When a robot is dead, a technician reaches through a hatch and turns the brake release on top of each upright drive motor, which lies too deep for the hand. The release is a flat bar, 56 x 12 mm, with two M4 threads 40 mm apart, one ahead of the motor's axis and one behind; it turns about that axis. From the axis and the bar's top face: a panel 40 mm ahead ends 8 mm below, a deck lies 29 mm above, and the free room ends 150 mm ahead. The hatch opening begins there, with its upper edge 1 mm below the bar's top and its side edge 1 mm outboard of the axis. Allow for a sideways pull of 50 N. Each robot has two motors, so 200 a year.

The hand needs something to hold just behind the opening, so I extend the release forward by 132 mm and fold the end down. Laser-cut 3 mm 5052-H32 with one bend is enough.

The arm lies flat on the release and passes 8 mm above the panel. It is 16 mm wide. A pull of 50 N at the grip gives 5.6 N m at the front screw, and across the 4.5 mm hole there that is about 45 MPa. The arm is stiff in the direction in which it is turned and needs no rib.

The grip hangs 30 mm down, nearly all of it below the opening's upper edge. It is 44 mm wide because the axis is almost in line with the side of the opening: 23 mm of that width then lie in view. Its lower corners are rounded to 6 mm and the piece is tumbled, since it is meant for a bare hand.

The model, in OpenSCAD:

```openscad
// Release lever. Lengthens a brake's hand release; its grip hangs just behind the nose's hatch. The origin lies on the motor's axis.

$fn = 96;
eps = 0.01;

STRIP = 3;
// from a brake's release to the nose's hatch
LEVER_L = 132;
LEVER_W = 16;
LEVER_GRIP = [44, 30];
LEVER_HOLES = [40, 0];
CLEAR_4 = 4.5;
CORNER = 6;

width = LEVER_GRIP[0];
drop = LEVER_GRIP[1];

// The section of the bent sheet, with an inner bend radius r.
module folded(t, r) {
    start = -LEVER_HOLES[0] / 2 - 8;
    bend = [LEVER_L - r, -r];

    translate([start, 0])
        square([bend[0] - start, t]);
    translate([LEVER_L, -drop])
        square([t, drop + bend[1]]);
    translate(bend)
        intersection() {
            difference() {
                circle(r + t);
                circle(r);
            }
            square(r + t);
        }
}

// Clears the sheet beside the strip, up to the grip.
module side_cut() {
    translate([LEVER_L - 16 - 2 * LEVER_L, LEVER_W / 2, -eps])
        linear_extrude(STRIP + 2 * eps)
            offset(r = CORNER) offset(delta = -CORNER)
                square([2 * LEVER_L, width]);
}

// Rounds a lower corner of the grip.
module grip_corner() {
    translate([LEVER_L - eps, width / 2 - CORNER, CORNER - drop])
        rotate([90, 0, 90])
            linear_extrude(STRIP + 2 * eps)
                difference() {
                    translate([0, -CORNER - eps])
                        square(CORNER + eps);
                    circle(CORNER);
                }
}

difference() {
    rotate([90, 0, 0])
        linear_extrude(width, center = true)
            folded(STRIP, STRIP);

    for (side = [0, 1])
        mirror([0, side, 0]) {
            side_cut();
            grip_corner();
        }

    for (i = [-1, 1])
        translate([i * LEVER_HOLES[0] / 2, 0, -eps])
            cylinder(d = CLEAR_4, h = STRIP + 2 * eps);
}
```
